Trough under the wet baths of a slide stainer; it collects rinse water and drips. In mm, x is from the cabinet's middle, y from the hood's front, z from the base sheet that supports it.
- Thirteen baths, 70 x 142, stand in it at 80 pitch, x -520 to 440, centred on y 150. The one at x -40 stands on a 25 x 25 bar and overflows at 1.5 L/min.
- A water fitting at x -40 and a level sensor at x 455 pass through the rear wall at y 252, z 13.5. Both have 13.2 mm threads; the sensor reaches 13 inward.
- The sensor shuts off the water if the drain blocks. The tray must then still have room for 1 L.
- A drain tube of 14 bore joins from below at x -110, y 236.
- Separate flat plates close the ends.
- A dry bath begins at x 485. Motors pass above z 50.
- Contents: water, ethanol, xylene, stain.
- 200 a year.

What sizes this tray is a blocked drain. The sensor sits 12.5 mm above the tray's floor, and the walls rise 29 mm above it. Between the baths about 74,000 mm² is free, so 74,000 x 16.5 mm gives 1.2 L of room after the sensor trips. At 1.5 L/min that is some 49 s.

The base carries the weight, so 1 mm sheet is enough. Stainless 304 stands the solvents and welds tight to end plates and drain. The tray is laser cut and bent into a plain channel with two long bends; open ends save folded corners.

It is 188 mm wide and 1,041 mm long. Behind the baths 30 mm stays free for the sensor's tip and the drain hole, so no bath covers the 14 mm outlet. The right end stops at x 479, short of the dry bath. Two 13.5 mm holes take the fitting and the sensor.

CAD program (CadQuery, mm):

```python
"""Spill tray. Here z counts from the cabinet's feet: the top of the base sheet, the brief's zero, is at 23.5."""

import cadquery as cq

SHEET = 1.5
FLOOR = 22
FLOOR_TOP = FLOOR + SHEET
STATIONS = 14
PITCH = 80
STATION_X = [(n - (STATIONS - 1) / 2) * PITCH for n in range(STATIONS)]
RINSE_X = STATION_X[6]
TRAY_LEFT, TRAY_RIGHT, TRAY_FRONT, TRAY_BACK, TRAY_H, TRAY_T = -562, 479, 64, 252, 30, 1
TANK_Z = FLOOR_TOP + TRAY_T
MANIFOLD = 25
PORT_Z = TANK_Z + MANIFOLD / 2
DRAIN_X = -110
DRAIN_Y = 236
DRAIN_D = 16
DRAIN_WALL = 1

FITTING, LEVEL = ((x, PORT_Z) for x in (RINSE_X, 455))

length = TRAY_RIGHT - TRAY_LEFT
width = TRAY_BACK - TRAY_FRONT

inside = (
    cq.Workplane("XY", origin=(TRAY_LEFT, TRAY_FRONT + TRAY_T, TANK_Z))
    .box(length, width - 2 * TRAY_T, TRAY_H, centered=False)
    .edges("|X and <Z")
    .fillet(TRAY_T)
)

result = (
    cq.Workplane("XY", origin=(TRAY_LEFT, TRAY_FRONT, FLOOR_TOP))
    .box(length, width, TRAY_H, centered=False)
    .edges("|X and <Z")
    .fillet(2 * TRAY_T)
    .cut(inside)
    .copyWorkplane(cq.Workplane("XZ", origin=(0, TRAY_BACK, 0)))
    .pushPoints([FITTING, LEVEL])
    .circle(13.5 / 2)
    .cutBlind(4)
    .copyWorkplane(cq.Workplane("XY", origin=(0, 0, TANK_Z)))
    .pushPoints([(DRAIN_X, DRAIN_Y)])
    .hole(DRAIN_D - 2 * DRAIN_WALL, 4)
)
```
